On the side of a robot's turning column a plastic conduit elbow sticks out, where people and workpieces can knock it. Design a guard for its outer side.

Datum is the rear of two M5 threads in a level pad that faces up; the other is 68 mm further forward. The pad is 22 mm wide, with the threads on its middle line, and runs from 18 behind the datum to 90 ahead. The elbow lies from 96 to 165 ahead of the datum, from 19 to 77 below it, and reaches 56 outboard. The conduit leaves it forward and must stay free.

The column's own foot is a disc of 163 radius, its centre 140 ahead of the datum and 108 inboard, its top 81 below. Behind the datum a cast ear, 4 to 19 below it, runs from the pad to 55 outboard, where it lies 13 to 46 behind. Fixed parts that the column turns over reach up to 118 below the datum. Expect a hand to pull on the lower edge with 150 N. Indoors, hosed down, 300 a year.

One bent sheet does it: a flange on the pad, a slope, and a side that hangs in front of the elbow. The inner face of the side is 57 mm outboard, about 1 mm past the elbow, and its lower edge is 99 mm below the datum, well above the fixed parts. It ends 173 ahead, so the conduit comes out freely at the front.

I split the right angle into bends of 58 and 32° with a 34 mm slope between them, which leaves no square edge on the outside. The slope has a 42 × 5 slot, kept over four thicknesses from both bends.

At the upper rear corner of the side, 23 below the datum, the edges meet at 71°. Left sharp, that point would reach 48 behind the datum and could cut someone as the column turns. It is rounded to 5 mm, like the lower corners, and the side ends 46 behind.

The pull makes 150 N × 0.1 m = 15 N m at the screws. Across the two holes about 90 mm of 3 mm sheet is left: 6 × 15000 / (90 × 3²) = 111 MPa, under half of what S235 yields at. It is laser cut, bent on the brake and powder coated.

CAD program (CadQuery, mm):

```python
"""Cable guard. The brief's datum is at (-140, -108, 294); x points forward, -y outboard and z up."""

import math
import cadquery as cq

XP = (1, 0, 0)
YN = (0, -1, 0)
CLEAR = {3: 3.4, 4: 4.5, 5: 5.5, 6: 6.6, 8: 9, 10: 11, 12: 13.5, 14: 15.5}

GUARD_Y, GUARD_TOP, GUARD_THICK = -168, 294, 3
GUARD_SCREWS = [(-140, -108, GUARD_TOP), (-72, -108, GUARD_TOP)]
GUARD_BEND_R, GUARD_BENDS, GUARD_SLOPE, GUARD_FLANGE = 3, (58, 32), 34, 38
GUARD_SIDE = [(16, 0), (-148, 0), (-150, -2), (-188, -2), (-163, -76), (33, -78), (30, -38)]  # below the first bend
GUARD_EDGE_X, GUARD_TOP_X, GUARD_TAPER, GUARD_CORNER = (-148, 16), (-148, -24), 34, 5
GUARD_SLIT, GUARD_SLIT_AT = (42, 5), (-58, 15)  # in the slope; it keeps four thicknesses from the bends


def guard_planes():
    """The outer faces of the guard's side, slope and top: x points forward, y runs up the sheet, z looks out."""
    outer = GUARD_BEND_R + GUARD_THICK
    rise = outer + GUARD_SLOPE * math.cos(math.radians(GUARD_BENDS[0]))
    planes = [cq.Plane((0, GUARD_Y, GUARD_TOP + GUARD_THICK - rise), XP, YN).location]
    for angle, run in zip(GUARD_BENDS, (0, GUARD_SLOPE)):
        bend = cq.Location((0, run, -outer), (1, 0, 0), -angle)
        planes.append(planes[-1] * bend * cq.Location((0, 0, outer)))
    return [cq.Plane(p) for p in planes]


def rounded(edge):
    """True for the corners of the side that are rounded."""
    corner = side.toLocalCoords(edge.Center())
    return corner.y < -30 or corner.x < -160  # the upper rear corner too, a point of 71 degrees


side, slope, top = guard_planes()
(rear, front), outer = GUARD_EDGE_X, GUARD_BEND_R + GUARD_THICK

guard = (
    cq.Workplane(side)
    .polyline(GUARD_SIDE)
    .close()
    .extrude(-GUARD_THICK)
    .edges("|Y")
    .filter(rounded)
    .fillet(GUARD_CORNER)
)
guard = guard.union(
    cq.Workplane(slope)
    .polyline([(rear, 0), (front, 0), (GUARD_TOP_X[1], GUARD_SLOPE), (rear, GUARD_SLOPE)])
    .close()
    .moveTo(*GUARD_SLIT_AT)
    .slot2D(*GUARD_SLIT)
    .extrude(-GUARD_THICK)
)
guard = guard.union(
    cq.Workplane(top)
    .polyline([(rear, 0), (GUARD_TOP_X[1], 0), (GUARD_TOP_X[1] - GUARD_TAPER, GUARD_FLANGE), (rear, GUARD_FLANGE)])
    .close()
    .extrude(-GUARD_THICK)
)

# each bend turns about its own centre line, back from the sheet above it
for plane, (x0, x1), angle in zip((slope, top), (GUARD_EDGE_X, GUARD_TOP_X), GUARD_BENDS):
    section = cq.Plane(plane.toWorldCoords((0, 0, -outer)), XP, plane.yDir * -1)
    guard = guard.union(
        cq.Workplane(section)
        .polyline([(x0, GUARD_BEND_R), (x1, GUARD_BEND_R), (x1, outer), (x0, outer)])
        .close()
        .revolve(angle, (0, 0, 0), (1, 0, 0))
    )

# screw holes
guard = guard.cut(
    cq.Workplane("XY").pushPoints(GUARD_SCREWS).circle(CLEAR[5] / 2).extrude(GUARD_THICK)
)

result = guard
```
